A steered drive wheel hangs from one side only. This upright joins its gearbox and motor to the turning plate above. Datum: wheel axis; distances in mm.

- The top plate's underside is 196 above the axis. Two 12 mm gussets, 108 to 120 either side of centre, brace the corner down to 111 above the axis, on the wheel's side.
- Gearbox, on the wheel's side: 100 pilot, eight M12 screws on a 210 circle, the first at 22.5°.
- Motor, on the other side: the same pilot, 184 outside diameter, four M8 screws on a 167 circle at 45°.
- The wheel's middle plane is 88 from this part's wheel-side face. Load: 27 kN when braking.
- A cable tray 129 wide passes through above the wheel; its underside is 158 above the axis. Two M6 screws hold it, at ±40 and 140 above the axis.
- The ground is 150 below the axis.
- 20 a year.

The wheel hangs beside this plate, so the load bends it as well as compressing it. I choose 25 mm S355. From the wheel's middle to the plate's middle is 100.5 mm, so the moment is 27 kN x 0.1005 m = 2.7 kN m. Just below the gussets, where the whole load has come in, the section through two M12 holes is 223 mm wide; it sees about 120 MPa, a third of the yield strength.

The plate is 250 mm wide and ends in a half circle of 125 mm radius round the axis. That leaves 13 mm of steel outside the gearbox's holes and 25 mm to the ground.

A notch in the top edge, 130 mm wide and 38 mm deep with 10 mm corners, lets the cable tray through. It lies where the gussets support the plate.

The blank is laser-cut. The 100 mm H7 pilot, which centres both gearbox and motor, is bored only after welding and stress relief, so that weld distortion can't move it.

The model, in build123d:

```python
"""Carrier cheek. The origin is on the wheel axis, in the wheel-side face; y points down, and z toward the motor."""

import math
from build123d import *

SIDES = (-1, 1)
CLEAR = {3: 3.2, 4: 4.5, 5: 5.5, 6: 6.6, 8: 9, 10: 11, 12: 13.5}
WHEEL_Z = 150
CARRIER_Z = 346
CHEEK_T = 25
CHEEK_R = 125
CHEEK_PILOT = 100
CASE_PCD = 210
TRAY_W = 129
TRAY_Z = (308, 334)
TRAY_R = 10
TRAY_PLAY = 0.5
TRAY_HOLES = (40, 290)
TIE_PCD = 167


def sin(degrees):
    return math.sin(math.radians(degrees))


def cos(degrees):
    return math.cos(math.radians(degrees))


def polar(r, degrees):
    return r * cos(degrees), r * sin(degrees)


def circle_of(pcd, count, start=0):
    return [polar(pcd / 2, start + 360 * k / count) for k in range(count)]


def outline(corners):
    """A face through corners (u, v) or (u, v, radius)."""
    spots, edges, ends = [Vector(*c[:2]) for c in corners], [], []
    for k, (corner, p) in enumerate(zip(corners, spots)):
        if len(corner) < 3 or not corner[2]:
            ends.append((p, None, p))
            continue
        a, b = (spots[k - 1] - p).normalized(), (spots[(k + 1) % len(spots)] - p).normalized()
        half = a.get_angle(b) / 2
        reach = corner[2] * cos(half) / sin(half)
        ends.append((p + a * reach, p + (a + b).normalized() * corner[2] * (1 / sin(half) - 1), p + b * reach))
    for (start, middle, end), following in zip(ends, ends[1:] + ends[:1]):
        if middle is not None:
            edges.append(Edge.make_three_point_arc(start, middle, end))
        if (following[0] - end).length > 1e-6:
            edges.append(Edge.make_line(end, following[0]))
    return Face(Wire(edges))


def holes(d, points):
    """Round holes in the open sketch."""
    with Locations(*[tuple(p) for p in points]):
        Circle(d / 2, mode=Mode.SUBTRACT)


CASE_BOLTS = circle_of(CASE_PCD, 8, 22.5)
TIE_BOLTS = circle_of(TIE_PCD, 4, 45)
TRAY_BOLTS = [(s * TRAY_HOLES[0], TRAY_HOLES[1]) for s in SIDES]

top = CARRIER_Z - WHEEL_Z
with BuildPart() as cheek:
    with BuildSketch():
        add(outline([(-CHEEK_R, -top), (CHEEK_R, -top), (CHEEK_R, CHEEK_R, CHEEK_R), (-CHEEK_R, CHEEK_R, CHEEK_R)]))
        half, floor = TRAY_W / 2 + TRAY_PLAY, WHEEL_Z - TRAY_Z[0]
        add(outline([(-half, -top), (half, -top), (half, floor, TRAY_R), (-half, floor, TRAY_R)]), mode=Mode.SUBTRACT)
        holes(6, [(x, WHEEL_Z - z) for x, z in TRAY_BOLTS])
        holes(CHEEK_PILOT, [(0, 0)])  # H7, centres gearbox and motor
        holes(CLEAR[12], CASE_BOLTS)
        holes(8, TIE_BOLTS)
    extrude(amount=CHEEK_T)

result = cheek.part
```
